- Closes the open foot end of a drone's lift motor, so that stalks and fingers stay out of the windings.
- Datum: the motor's axis and foot plane z = 0; the windings are on the +z side.
- Fixed hub: its rim, 112 to 123 mm across, ends at z = 0 and has three M3 threads on a 115 mm circle, at 45°, 165° and 285°.
- Turning steel ring: 168 mm across, begins at z = 15.5, up to 3,000 rpm. Nothing may touch it.
- Motor mount: up to 99 mm across just below z = 0; its ribs, up to 113 mm across, begin 8 mm below.
- Three 7 mm phase leads leave in a 15 mm bundle, 70 mm from the axis at 0°.
- The motor draws its cooling air through here, and water must get out.
- Half of the motors hang upside down. 80,000 a year.

The guard has to stay close to a spinning ring without touching it. I make it a shallow dish that follows the ring's 168 mm outside and ends at z = 14, which leaves 1.5 mm.

Nothing loads it but knocks, so a 2 mm wall of PA6-GF30 will do, moulded in one straight pull and parted at the rim. The floor lies flat on the hub's rim, where three M3 screws hold it. Its 103 mm centre hole clears the mount.

Air and water share the same openings: seventeen slots of 12 × 4 mm, every 20° round the floor. They are narrow enough to keep fingers out. The eighteenth place is a 17.6 mm hole for the phase leads, which clears their bundle by over 1 mm all round.

The model, in CadQuery:

```python
"""Motor guard."""

import math
import cadquery as cq


def polar(r, degrees):
    return r * math.cos(math.radians(degrees)), r * math.sin(math.radians(degrees))


GUARD_SCREWS = [polar(57.5, a) for a in (45, 165, 285)]
LEAD_R = 70

GUARD_SKIN = [(80.5, -2), (83.7, 3), (84, 14)]

# air inlets and drains
vent = (
    cq.Workplane("XY")
    .placeSketch(cq.Sketch().rect(12, 4).vertices().fillet(1.5))
    .extrude(-2, taper=2)
)

guard = (
    cq.Workplane("XZ")
    .polyline([(51.5, -2), *GUARD_SKIN, (82, 14), (81.7, 3.6), (79.4, 0), (51.6, 0)])
    .close()
    .revolve(360, (0, 0), (0, 1))
    .copyWorkplane(cq.Workplane("XY"))
    .pushPoints([(LEAD_R, 0)])
    .circle(17.6 / 2)
    .cutBlind(-2, taper=2)
    .pushPoints(GUARD_SCREWS)
    .circle(3.5 / 2)
    .cutBlind(-2, taper=2)
    .polarArray(LEAD_R, 20, 320, 17)
    .eachpoint(lambda loc: vent.val().moved(loc), combine="cut")
)

result = guard
```
